The index and middle finger of a prosthetic hand swing with a stack of plates on the knuckle shaft. This plate ties the shaft to the stack, so that the shaft can carry the two outer fingers along.

Origin on the knuckle axis, X along the finger, Y to the back of the hand:

- 6 mm shaft at (0, 0), cross-drilled along Y for a 2 × 10 mm spring pin at the middle of this plate's thickness.
- 6 mm link pin at (12, −9), which clamps the stack.
- 3 mm m6 dowel at (11, 1.5), which clocks the neighbouring spacer.
- 4.76 mm between the neighbours' faces.
- A fabric guard is glued over the back, along a straight edge at Y 5.3.
- Torque between shaft and stack: up to 2.1 N·m.
- Light, sweat-proof, 1,000 a year.

Everything this piece does lies in one flat outline plus one cross hole, so it is laser-cut from 4.76 mm 6061-T6 sheet, which fills its place in the stack as bought. The three seats are reamed and the plate is anodised against sweat.

The spring pin decides the hub. With a radius of 5.3 mm, the 10 mm pin ends below the surface and has 2 mm of engagement on each side of the shaft. Those two grips lie about 8 mm apart, so 2.1 N·m loads each with 262 N, or 66 N/mm² on 2 × 2 mm. Aluminium takes that.

A lobe of 7 mm radius leaves at least 3.5 mm round the link pin. A corner of 3 mm radius continues the hub's top as the straight back edge for the guard, 2.3 mm above the dowel. The dowel's hole is reamed to 2.98 mm, so the dowel stays in this plate.

The part in FreeCAD (millimetres):

```python
"""Knuckle block."""

import math

import FreeCAD as App
import Part
from FreeCAD import Vector

CORE_T = 4.76
DOWEL_HOLE = 2.98


def polar(radius, angle, about=(0, 0)):
    return about[0] + radius * math.cos(math.radians(angle)), about[1] + radius * math.sin(math.radians(angle))


def bearing(start, end):
    return math.degrees(math.atan2(end[1] - start[1], end[0] - start[0]))


LINK_AT = (12, -9)
KNUCKLE_D = 6
KNUCKLE_PIN_D = 2
BLOCK_HUB, BLOCK_CORNER, BLOCK_LOBE = (0, 0, 5.3), (14.5, 2.3, 3), (12.5, -9, 7)
BLOCK_DOWEL_AT = (11, 1.5)


def belt(circles):
    """The outline of a belt laid anticlockwise round circles."""
    rings = [((x, y), r) for x, y, r in circles]
    normals = [bearing(a, b) - math.degrees(math.acos((ra - rb) / math.dist(a, b))) for (a, ra), (b, rb) in zip(rings, rings[1:] + rings[:1])]
    edges = []
    for k, (centre, r) in enumerate(rings):
        before, after, (ahead, r_ahead) = normals[k - 1], normals[k], rings[(k + 1) % len(rings)]
        wrap = (after - before) % 360
        start, middle, end = [Vector(*polar(r, before + wrap * part, centre), 0) for part in (0, 0.5, 1)]
        edges.append(Part.Arc(start, middle, end).toShape())
        edges.append(Part.LineSegment(end, Vector(*polar(r_ahead, after, ahead), 0)).toShape())
    return Part.Face(Part.Wire(edges))


def flat_piece(outline, holes, thickness):
    """A plate about its middle plane, with round holes (at, diameter)."""
    plate = outline.translated(Vector(0, 0, -thickness / 2)).extrude(Vector(0, 0, thickness))
    for at, d in holes:
        plate = plate.cut(Part.makeCylinder(d / 2, 2 * thickness, Vector(*at, -thickness)))
    return plate


block = flat_piece(belt([BLOCK_HUB, BLOCK_LOBE, BLOCK_CORNER]), [((0, 0), KNUCKLE_D), (LINK_AT, KNUCKLE_D), (BLOCK_DOWEL_AT, DOWEL_HOLE)], CORE_T)
block = block.cut(Part.makeCylinder(KNUCKLE_PIN_D / 2, 4 * KNUCKLE_D, Vector(0, -2 * KNUCKLE_D, 0), Vector(0, 1, 0)))

result = block
Part.show(result)
```
